- Function: the journal on which a clamp's hand lever swings in its bracket, through about 170°.
- Datum: the swing axis and the middle of the bracket.
- Bracket: two 3 mm steel sheets welded together, 6 mm in all, with a punched 12.0 mm hole.
- Lever: a cheek on each side, clamped against the ends of this part by an 8.9 mm rivet through its middle. The lever must still swing freely after the rivet is set.
- Load: 9.7 kN across the axis when the clamp is shut; much less while it moves.
- Greased once, at assembly; damp surroundings.
- Quantity: 100,000 a year.

The rivet must clamp something other than the bracket, or the lever would seize. At 6.6 mm long the bush stands 0.6 mm proud of the 6 mm bracket, and this sets the lever's side play. It turns in the bracket on an 11.75 mm outside diameter, 0.25 mm under the punched hole.

Bearing pressure is 9,700 / (11.75 × 6) = 138 MPa on a rough punched edge, so the surface has to be hard. The bush is 16MnCr5, case hardened to 56 HRC. A 0.3 mm case on both sides of the 1.4 mm wall leaves about 0.8 mm of tougher core.

The 9 mm bore lets the rivet through with 0.1 mm to spare. Outer edges are chamfered 0.4 mm to lead into the bracket. The shape is a plain ring, which a header can upset and pierce with little waste. It is zinc plated, then baked because it is hard.

The part in OpenSCAD (millimetres):

```openscad
// Bush.

$fn = 96;

SHEET = 3;
PLAY = 0.25;  // off each shaft that turns in punched holes
BUSH_HOLE = 12;
BUSH_L = 2 * SHEET + 0.6;  // longer than the webs, so that the handle stays free
BUSH_EDGE = 0.4;
RIVET_HOLE = 9;
BUSH_D = BUSH_HOLE - PLAY;

module bush() {
    rotate_extrude()
        polygon([
            [RIVET_HOLE / 2, -BUSH_L / 2],
            [BUSH_D / 2 - BUSH_EDGE, -BUSH_L / 2],
            [BUSH_D / 2, -BUSH_L / 2 + BUSH_EDGE],
            [BUSH_D / 2, BUSH_L / 2 - BUSH_EDGE],
            [BUSH_D / 2 - BUSH_EDGE, BUSH_L / 2],
            [RIVET_HOLE / 2, BUSH_L / 2]
        ]);
}

bush();
```
